Buffer may spill in our analyzer's sample bay, and it must not reach the mains, laser or high-voltage parts around it. Design the wall between them. Take x from the cabinet's centreline, y backward from the front posts, z from the floor plate's top.

The bay starts at a bulkhead (rear face y = 96.35) with an opening from x = -32 to 287, up to z = 259. It ends at the rear panel, y = 368.5, and from z = 178 up at the rear cover, in the same plane. Inside, the moving sampler reaches x = 283 and z = 255, its right floor rail x = 272.5, and its cable guides x = -75.5. A high-voltage housing hangs down to z = 263.

The floor has M4 threads at x = -93.5 and 301.5, y = 165 and 285. The left wall carries a 0.66 kg power supply outside (M4, 150 × 50 mm pattern, centred at y = 250, z = 188) and a cable bushing for a 22 mm hole at y = 128, z = 46. A 6 mm drain tube drops through at x = 212, y = 335. Earth it. 400 a year.

The wall has to cover both sides and the top of the bay, so I fold one steel sheet into a hood. The roof then has no seam to leak. Laser cutting and four bends need no special tool. The sheet is 1.52 mm, powder coated against buffer.

The inner faces stand at x = -82 and 290, with the roof at z = 259. That leaves 6.5 mm to the cable guides, 7 mm to the sampler on the right and 4 mm above it. The roof's outer face is at z = 260.5, about 2.5 mm under the high-voltage housing. The hood stops 0.5 mm short of the bulkhead and of the rear panel, so it fits between them. Left open, these two 0.5 mm gaps and the joint under the feet would let a spill creep out, so I seal them. Once the hood is screwed down, a bead of neutral-cure silicone closes the front gap and the joint between both walls and the floor. A 3 mm bead on the hood's rear edge closes the other gap: up to z = 178 as the rear panel goes on, and above that, along the roof too, as the rear cover does. Whenever the cover has been off, its part of the bead must be laid afresh.

The roof's bead needs solid sheet to press on. The rear cover's two lowest rows of air slots, z = 248 to 253 and 255.5 to 260.5, open into the bay, and the upper row runs right along the roof's edge: about 100 mm of the bead would meet only air. I ask the cover's designer to leave out both rows. The rows above the roof, which air the dry side, stay.

The 20 mm feet turn outward. Turned inward, the right foot would reach x = 270 and run into the floor rail. Outside, their screws also stay on the dry side.

Holes of 4.5 mm take the M4 screws; toothed washers on the feet bite through the coat and earth the hood. The drain tube has an 8 mm hole, 1 mm clear all round.

CAD program (CadQuery, mm):

```python
"""Bay liner. Walls the wet sample bay off from mains, high voltage and laser

Here z is measured from the bench, 72 below the floor plate's top.
"""

import cadquery as cq

SHEET = 1.52  # stock thickness
REAR = 368.5
FLOOR = 72
WALL_BACK = 96.35  # the bulkhead's rear face
BAY_TOP = 331
LINER_X = (-82, 290)  # the wet bay's walls
DRAIN_X = 212
DRAIN_Y = 335
SUPPLY = (250, 260)  # y and z on the left wall
LINER_HOLE = (128, 118)

left, right = LINER_X
INSIDE, OUTSIDE = SHEET, 2 * SHEET  # bend radii

# Bent sheet, 0.5 short of its neighbours at each end; silicone closes the gaps
liner = (
    cq.Workplane("XZ", origin=(0, WALL_BACK + 0.5, 0))
    .moveTo(left - 20, FLOOR)
    .lineTo(left - OUTSIDE, FLOOR)
    .tangentArcPoint((left, FLOOR + OUTSIDE), relative=False)
    .lineTo(left, BAY_TOP - INSIDE)
    .tangentArcPoint((left + INSIDE, BAY_TOP), relative=False)
    .lineTo(right - INSIDE, BAY_TOP)
    .tangentArcPoint((right, BAY_TOP - INSIDE), relative=False)
    .lineTo(right, FLOOR + OUTSIDE)
    .tangentArcPoint((right + OUTSIDE, FLOOR), relative=False)
    .lineTo(right + 20, FLOOR)
    .lineTo(right + 20, FLOOR + SHEET)
    .lineTo(right + SHEET + INSIDE, FLOOR + SHEET)
    .tangentArcPoint((right + SHEET, FLOOR + SHEET + INSIDE), relative=False)
    .lineTo(right + SHEET, BAY_TOP + SHEET - OUTSIDE)
    .tangentArcPoint((right + SHEET - OUTSIDE, BAY_TOP + SHEET), relative=False)
    .lineTo(left - SHEET + OUTSIDE, BAY_TOP + SHEET)
    .tangentArcPoint((left - SHEET, BAY_TOP + SHEET - OUTSIDE), relative=False)
    .lineTo(left - SHEET, FLOOR + SHEET + INSIDE)
    .tangentArcPoint((left - SHEET - INSIDE, FLOOR + SHEET), relative=False)
    .lineTo(left - 20, FLOOR + SHEET)
    .close()
    .extrude(-(REAR - 0.5 - (WALL_BACK + 0.5)))
)

# Screw holes in the floor flanges
liner = (
    liner.copyWorkplane(cq.Workplane("XY", origin=(0, 0, FLOOR + SHEET)))
    .pushPoints([(x, y) for x in (left - 11.5, right + 11.5) for y in (165, 285)])
    .hole(4.5, 3)
)

# Supply screws and cable hole in the left wall
liner = (
    liner.copyWorkplane(cq.Workplane("YZ", origin=(left, 0, 0)))
    .pushPoints([(SUPPLY[0] + y, SUPPLY[1] + z) for y in (-75, 75) for z in (-25, 25)])
    .hole(4.5, 3)
    .copyWorkplane(cq.Workplane("YZ", origin=(left, 0, 0)))
    .pushPoints([LINER_HOLE])
    .hole(22, 3)
)

# Drain in the top
liner = (
    liner.copyWorkplane(cq.Workplane("XY", origin=(0, 0, BAY_TOP + SHEET)))
    .pushPoints([(DRAIN_X, DRAIN_Y)])
    .hole(8, 3)
)

result = liner
```
